A robot's nodding head turns 55° on its shaft. If the control fails, a lever on that shaft must stop it 1 to 2° past either end.

The shaft is 15 mm with two flats 9 mm apart. One flat ends 5.8 mm off a fixed cheek, in a step for the lever to sit against; retaining compound keeps it there. Two pins stand on the cheek, in rubber sleeves 8 mm across and 6 mm long; their centres are 26 mm from the shaft's axis and 94° apart. At mid-travel the line halfway between them lies 42.5° from the shaft's flats. A fixed bar passes 31.8 mm from the axis, between the pins. The head's cover turns 10.5 mm off the cheek.

The slipping drive and the head's weight together bring 3.2 N m. We need 3,000 a year, for indoor use.

The lug's width sets the stop angle. The pins allow (94 − 55) / 2 = 19.5° each way from the ends of the range. A lug 8 mm wide meets an 8 mm sleeve when their centres are 8 mm apart, and asin(8 / 26) is 17.9°. That leaves 1.6° past each end at the first touch.

The lug ends at 30 mm radius, so it covers the sleeves and misses the bar by nearly 2 mm. The sleeve touches the lug 24.7 mm out, where the torque becomes 3.2 / 0.0247 = 130 N. It bends the lug where it leaves the 32 mm hub, 8.7 mm further in, with 1.1 N m: 22 MPa on a section of 8 × 4.76 mm. S355 keeps a wide reserve for a visitor who hauls on the head.

Rubber sleeves wouldn't hold the head within 2°, though. They are 2 mm of polyurethane rubber on 4 mm pins, and even a hard grade, with a modulus of 50 MPa, gives about 0.4 mm under 130 N. At 24.7 mm that is 0.9° more, so the head would stop 2.5° past its end, half a degree too far. The cheek's designer is therefore asked for acetal sleeves, also 8 mm across and 6 mm long, bored 3.95 mm for a light press on the pins. Acetal gives about 0.03 mm, or 0.07°, so the head stops 1.65° past its end. If the retaining compound ever lets go, 0.03 mm of play at the edges of the flats, 6 mm out, adds 0.29°. That makes 1.94°, still within the 2°.

It is laser-cut from 4.76 mm sheet, which keeps it within the sleeves' length and 1 mm off the cheek. The hole is then broached to 9.06 mm across its flats, so the lever hardly rattles. Zinc plating finishes it.

The model, in FreeCAD:

```python
"""Stop lever. Its lug meets a pin's acetal sleeve 1.6 degrees past each end of the range. z = 0 is the face toward the cheek."""

import math
import FreeCAD as App
import Part
from FreeCAD import Vector


def polar(r, degrees, about=(0, 0)):
    return Vector(about[0] + r * math.cos(math.radians(degrees)), about[1] + r * math.sin(math.radians(degrees)), 0)


KEY_PLAY = 0.03
SHAFT_D = 15
SHAFT_FLAT = 4.5
LEVER_T = 4.76
LUG_ANGLE = 42.5
LUG_W = 8
LUG_R = 30
DISC_R = 16
ROOT_R = 3
CORNER_R = 1.5


def keyed_hole(d, flat, play=KEY_PLAY):
    """A sliding fit on a shaft with two flats."""
    r = d / 2 + play
    y = flat + play
    x = math.sqrt(r**2 - y**2)
    return Part.Wire([
        Part.Arc(Vector(x, -y, 0), Vector(r, 0, 0), Vector(x, y, 0)).toShape(),
        Part.LineSegment(Vector(x, y, 0), Vector(-x, y, 0)).toShape(),
        Part.Arc(Vector(-x, y, 0), Vector(-r, 0, 0), Vector(-x, -y, 0)).toShape(),
        Part.LineSegment(Vector(-x, -y, 0), Vector(x, -y, 0)).toShape(),
    ])


def lever_outline():
    """A disc with a filleted lug, drawn with the lug along +x."""
    half = LUG_W / 2

    # centre of the fillet between the disc and the lug's upper side
    root_angle = math.degrees(math.asin((half + ROOT_R) / (DISC_R + ROOT_R)))
    root = polar(DISC_R + ROOT_R, root_angle)

    upper = [
        polar(DISC_R, root_angle),
        polar(ROOT_R, (root_angle + 180 + 270) / 2, (root.x, root.y)),
        Vector(root.x, half, 0),
        Vector(LUG_R - CORNER_R, half, 0),
        polar(CORNER_R, 45, (LUG_R - CORNER_R, half - CORNER_R)),
        Vector(LUG_R, half - CORNER_R, 0),
    ]
    lower = [Vector(p.x, -p.y, 0) for p in upper]

    return Part.Wire([
        Part.Arc(lower[0], lower[1], lower[2]).toShape(),
        Part.LineSegment(lower[2], lower[3]).toShape(),
        Part.Arc(lower[3], lower[4], lower[5]).toShape(),
        Part.LineSegment(lower[5], upper[5]).toShape(),
        Part.Arc(upper[5], upper[4], upper[3]).toShape(),
        Part.LineSegment(upper[3], upper[2]).toShape(),
        Part.Arc(upper[2], upper[1], upper[0]).toShape(),
        Part.Arc(upper[0], Vector(-DISC_R, 0, 0), lower[0]).toShape(),
    ])


lever = Part.Face(lever_outline()).extrude(Vector(0, 0, LEVER_T))
lever.rotate(Vector(0, 0, 0), Vector(0, 0, 1), 180 + LUG_ANGLE)
hole = Part.Face(keyed_hole(SHAFT_D, SHAFT_FLAT)).extrude(Vector(0, 0, LEVER_T))

result = lever.cut(hole)
Part.show(result)
```
